The top of a drone motor's rotor joins shaft, magnet ring and propeller, and must let cooling air out of the windings. Heights are from the motor's mounting face, in mm.

- Shaft: 6.53 across above a collar whose top is at 46; to be pressed in.
- Steel ring: 43 bore, 47 outside, top at 43; to be bonded on.
- Fourteen magnets, 7.2 wide, are glued inside the ring with their tops at 40. They need even spacing.
- The still stator has a core 39 across, up to 39. Its windings, 36 across, reach up to 43.5.
- The propeller's flat nylon hub, 20.5 across, rests at 54. Eight pockets, 3.4 across at radius 6.6, open in its underside. A nut presses it down with 3.3 kN. It must not slip at 1.05 N m.
- Speed 10,000 rpm, so the part must run true.

We need 8,000 a year.

Running true asks for bore, spigot and seat from one axis, so the part is turned from 6061 bar, and then milled. The hub's bore is 6.5, for 0.03 of press on the shaft. A 42.97 spigot centres the steel ring and leaves room for glue.

Inside, a room 40 across reaches up to height 46. It clears the windings by 2.5 above them, and the stator's core by 0.5 at the side. Below the spigot hangs a comb, 2 high, with fourteen slots of 7.3 that space the magnets during gluing.

Seven pairs of fins, each 1.6 thick, join hub and rim; the gaps between them let the air out. At radius 20 the torque is 1.05/0.02 = 52 N, under 4 N for each fin.

The seat for the propeller is 20 across, with 21 radial grooves, 1.5 wide and 0.4 deep. The grip rests on friction: at 0.15 and a mean radius of 6.6 it holds 0.15 x 3300 x 0.0066 = 3.3 N m, three times the need. The nut's pressure, some 26 MPa between grooves and pockets, is too low to make the nylon flow into the grooves; their edges bite only slightly, as a reserve.

The model, in FreeCAD:

```python
"""Bell top. Seven pairs of fins carry the rim and draw air through the windings. A comb under the spigot spaces the magnets, and the serrated seat bites the propeller."""

import math
import FreeCAD as App
import Part
from FreeCAD import Vector

LEAD_IN = 0.3
POLES = 14
MAGNET_WIDE = 7.2
GLUE = 0.03
COMB_HIGH, COMB_SLOT = 2, MAGNET_WIDE + 0.1
CAN_D = 47
CAN_BORE = 43
CAN_TOP = 43
BELL_SPIGOT, BELL_RIM, BELL_ROOM_D, BELL_ROOM, BELL_SEAT, BELL_SEAT_D = 3, 44, 40, 46, 54, 20
SERRATIONS, SERRATION, SERRATION_DEEP, SERRATION_FROM = 21, 1.5, 0.4, 6.5
FIN_PAIRS, FIN, FIN_SLOT, FIN_ROOT, FIN_CREST, FIN_IN, FIN_OUT, WINDOW_ROOT = 7, 1.6, 3.2, 11.5, 14, 53, 49, 2
FIN_CURVE = ((CAN_D / 2 - FIN_CREST) ** 2 + (FIN_IN - FIN_OUT) ** 2) / (2 * (FIN_IN - FIN_OUT))
SEAT_D = 6.5


def turned(points, angle):
    c, s = math.cos(math.radians(angle)), math.sin(math.radians(angle))
    return [(x * c - y * s, x * s + y * c) for x, y in points]


def polar(shape, count, start=0):
    """Copies of the shape, evenly spaced around the Z axis."""
    return [shape.rotated(Vector(0, 0, 0), Vector(0, 0, 1), start + i * 360 / count) for i in range(count)]


def rounded_prism(points, tip, height):
    """A prism on an open outline, closed by an arc through the tip."""
    arc = Part.Arc(points[-1], tip, points[0]).toShape()
    outline = Part.Wire(Part.makePolygon(points).Edges + [arc])
    return Part.Face(outline).extrude(Vector(0, 0, height))


def slot(start, length, width, z, height):
    """A slot along X with a round inner end, open outwards."""
    r = width / 2
    points = [Vector(start + r, -r, z), Vector(start + length, -r, z),
              Vector(start + length, r, z), Vector(start + r, r, z)]
    return rounded_prism(points, Vector(start, 0, z), height)


def bell_windows():
    """The slot within each pair of fins and the window between two pairs, both open to the rim."""
    half, side = 180 / FIN_PAIRS, FIN_SLOT / 2 + FIN
    apex = side / math.sin(math.radians(half))
    root = WINDOW_ROOT / math.tan(math.radians(half))
    tip = apex + WINDOW_ROOT / math.sin(math.radians(half)) - WINDOW_ROOT
    outline = turned([(root, 0), (CAN_D / 2, 0)], -half) + turned([(CAN_D / 2, 0), (root, 0)], half)
    window = rounded_prism([Vector(apex + x, y, BELL_RIM) for x, y in outline], Vector(tip, 0, BELL_RIM), BELL_SEAT)
    fin_slot = slot(FIN_ROOT, CAN_D / 2, FIN_SLOT, BELL_RIM, BELL_SEAT)
    return polar(window, FIN_PAIRS, half) + polar(fin_slot, FIN_PAIRS)


c, foot, spigot = LEAD_IN, CAN_TOP - BELL_SPIGOT - COMB_HIGH, (CAN_BORE - GLUE) / 2
body = [Vector(x, 0, z) for x, z in (
    (FIN_CREST, FIN_IN), (BELL_SEAT_D / 2 + 1, FIN_IN), (BELL_SEAT_D / 2, BELL_SEAT), (SEAT_D / 2, BELL_SEAT), (SEAT_D / 2, BELL_ROOM), (BELL_ROOM_D / 2, BELL_ROOM),
    (BELL_ROOM_D / 2, foot), (spigot - c, foot), (spigot, foot + c), (spigot, CAN_TOP), (CAN_D / 2, CAN_TOP), (CAN_D / 2, FIN_OUT))]
curve_z = FIN_IN - FIN_CURVE
middle = math.atan2(CAN_D / 2 - FIN_CREST, FIN_OUT - curve_z) / 2
crest = Part.Arc(body[-1],
                 Vector(FIN_CREST + FIN_CURVE * math.sin(middle), 0, curve_z + FIN_CURVE * math.cos(middle)),
                 body[0]).toShape()
profile = Part.Face(Part.Wire(Part.makePolygon(body).Edges + [crest]))
bell = profile.revolve(Vector(0, 0, 0), Vector(0, 0, 1), 360)
bell = bell.cut(bell_windows())

# the comb
comb_long = CAN_D - BELL_ROOM_D
comb = Part.makeBox(comb_long, COMB_SLOT, COMB_HIGH, Vector((CAN_BORE - comb_long) / 2, -COMB_SLOT / 2, foot))
bell = bell.cut(polar(comb, POLES))

# the serrations
serration = slot(SERRATION_FROM, BELL_SEAT_D / 2, SERRATION, BELL_SEAT - SERRATION_DEEP, SERRATION_DEEP)
bell = bell.cut(polar(serration, SERRATIONS))

result = bell.removeSplitter()
Part.show(result)
```
